A 6004 ball bearing in a motor's front housing has to stay put when the helical pinion pushes it rearward with up to 274 N. We need the piece that holds its outer ring, 3,000 a year.

The ring is 42 mm across, and its rear face is zero. The housing's seat lies 0.2 mm lower, inside a recess 62 mm across. The seat is a boss of about 49 mm, with four ribs 7 mm wide running outward from it at 0, 90, 180 and 270°. Each rib has an M3 thread 26 mm from the axis. A 24 mm shaft turns through the middle. The space behind is free for 20 mm. It is dry and warm in there, with no oil.

This is a flat ring, so it is laser-cut from 1.5 mm S355 and zinc-plated; 3,000 a year do not call for a press tool.

The 36 mm bore laps the bearing's outer ring by 3 mm and stays 6 mm clear of the shaft. The outside is 60 mm, which drops into the 62 mm recess and leaves 4 mm beyond the screw circle. That rim matters: the bearing stands 0.2 mm proud, so the plate touches it first, heels on the ribs outside the screws and stays pressed on the ring.

Four 3.4 mm holes take the M3 screws. At 274 N the ring pushes with 69 N at each screw, on a 5 mm lever. The plate heels 4 mm beyond the screw, so the screw itself carries 69 × 9 / 4 = 155 N, which is little for an M3. If only a 15 mm strip at each screw worked, 11.6 mm without the hole, the stress from the thrust would be 69 × 5 × 6 / (11.6 × 1.5²) = 79 MPa.

The model, in FreeCAD:

```python
"""Bearing retainer."""

import math
import FreeCAD as App
import Part
from FreeCAD import Vector

RETAINER_D = 60
RETAINER_BORE = 36
RETAINER_T = 1.5
RETAINER_CIRCLE = 52
M3_CLEAR = 3.4


def polar(r, angle):
    return r * math.cos(math.radians(angle)), r * math.sin(math.radians(angle))


def on_circle(d, angles):
    return [polar(d / 2, a) for a in angles]


RETAINER_HOLES = on_circle(RETAINER_CIRCLE, range(0, 360, 90))

disc = Part.makeCylinder(RETAINER_D / 2, RETAINER_T)
bore = Part.makeCylinder(RETAINER_BORE / 2, RETAINER_T)
holes = [Part.makeCylinder(M3_CLEAR / 2, RETAINER_T, Vector(x, y, 0)) for x, y in RETAINER_HOLES]

result = disc.cut([bore] + holes)
Part.show(result)
```
